The arm of a folding chair drops onto the top of its front leg and latches there, and this part is what it latches to. Count heights from the leg's top. The leg is 20 mm tube with a 17.6 mm bore, and a 4 mm pin crosses it 10 mm down. The arm's socket is 20.6 mm wide, starts 2 mm below the leg's top and has its roof at 34 mm. A sprung hook reaches in from the rear to 5.3 mm from the axis, with its tip's upper edge at 22.3 mm; coming down, the arm must push that hook aside by itself. When the chair folds, a guide tube with a 20.6 mm bore slides up past the leg's top to 27.6 mm. The arm brings 125 N down and 100 N horizontally. It is used outdoors, 40,000 a year.

Everything below 27.6 mm must pass a 20.6 mm bore, so the flange is no wider than the leg, 20 mm. A 0.6 mm lead-in under it lets the guide tube pass even if the stud sits slightly off-centre.

The head is 15 mm across with a domed top at 34 mm. The dome pushes the hook aside on the way down, then carries the socket's roof. Under the head the neck is 10 mm, so the hook catches 7.5 − 5.3 = 2.2 mm. A cone from flange to neck centres the socket. The horizontal load enters at the flange, right at the leg's top, and doesn't bend the neck.

I mould it in PA6-GF30, parted along the axis because of the waist. A core from below hollows it, which leaves about 2.8 mm of wall in shank and neck. The neck's 62 mm² carries 125 N at 2 MPa. The 17.2 mm shank goes 18 mm into the leg, with a 4.1 mm hole for the pin.

The model, in FreeCAD:

```python
"""Latch stud. Its dome pushes the hook aside, and the cone on its flange centres the arm's socket."""

import math

import FreeCAD as App
import Part
from FreeCAD import Vector

TUBE_D = 20
TUBE_WALL = 1.2
PLAY = 0.2  # all round, between the shank and the leg's bore
STUD_FLANGE, STUD_NECK_D, STUD_HEAD_D, STUD_HEAD, STUD_TOP = 3, 10, 15, 24, 34
LEAD_IN = 0.6  # under the stud's flange, so that the guide tube passes the leg's top
STUD_SHANK = 18
STUD_PIN_HOLE = 4.1
STUD_PIN_Z = -10


def cross_pin(d, at, length=60):
    """The room of a hole along x."""
    return Part.makeCylinder(d / 2, length, at - Vector(length / 2, 0, 0), Vector(1, 0, 0))


def stud_hollow():
    """Keeps the stud's walls even."""
    profile = Part.makePolygon([
        Vector(0, 0, -STUD_SHANK),
        Vector(5.8, 0, -STUD_SHANK),
        Vector(5.6, 0, -1),
        Vector(2.3, 0, STUD_FLANGE + 2),
        Vector(2, 0, STUD_TOP - 4),
        Vector(0, 0, STUD_TOP - 4),
        Vector(0, 0, -STUD_SHANK),
    ])
    return Part.Face(profile).revolve(Vector(0, 0, 0), Vector(0, 0, 1), 360)


neck, head, shank = STUD_NECK_D / 2, STUD_HEAD_D / 2, TUBE_D / 2 - TUBE_WALL - PLAY
outline = Part.makePolygon([
    Vector(0, 0, STUD_TOP),
    Vector(0, 0, -STUD_SHANK),
    Vector(shank - 0.8, 0, -STUD_SHANK),
    Vector(shank, 0, 2 - STUD_SHANK),
    Vector(shank, 0, 0),
    Vector(TUBE_D / 2 - LEAD_IN, 0, 0),
    Vector(TUBE_D / 2, 0, LEAD_IN),
    Vector(TUBE_D / 2, 0, STUD_FLANGE),
    Vector(neck, 0, STUD_FLANGE + TUBE_D / 2 - neck),
    Vector(neck, 0, STUD_HEAD - 1.5),
    Vector(head, 0, STUD_HEAD),
    Vector(head, 0, STUD_TOP - head),
])
dome = Part.Arc(
    Vector(head, 0, STUD_TOP - head),
    Vector(head * math.sqrt(0.5), 0, STUD_TOP - head + head * math.sqrt(0.5)),
    Vector(0, 0, STUD_TOP),
).toShape()
stud = Part.Face(Part.Wire(outline.Edges + [dome])).revolve(Vector(0, 0, 0), Vector(0, 0, 1), 360)
stud = stud.cut(stud_hollow())
stud = stud.cut(cross_pin(STUD_PIN_HOLE, Vector(0, 0, STUD_PIN_Z)))

result = stud
Part.show(result)
```
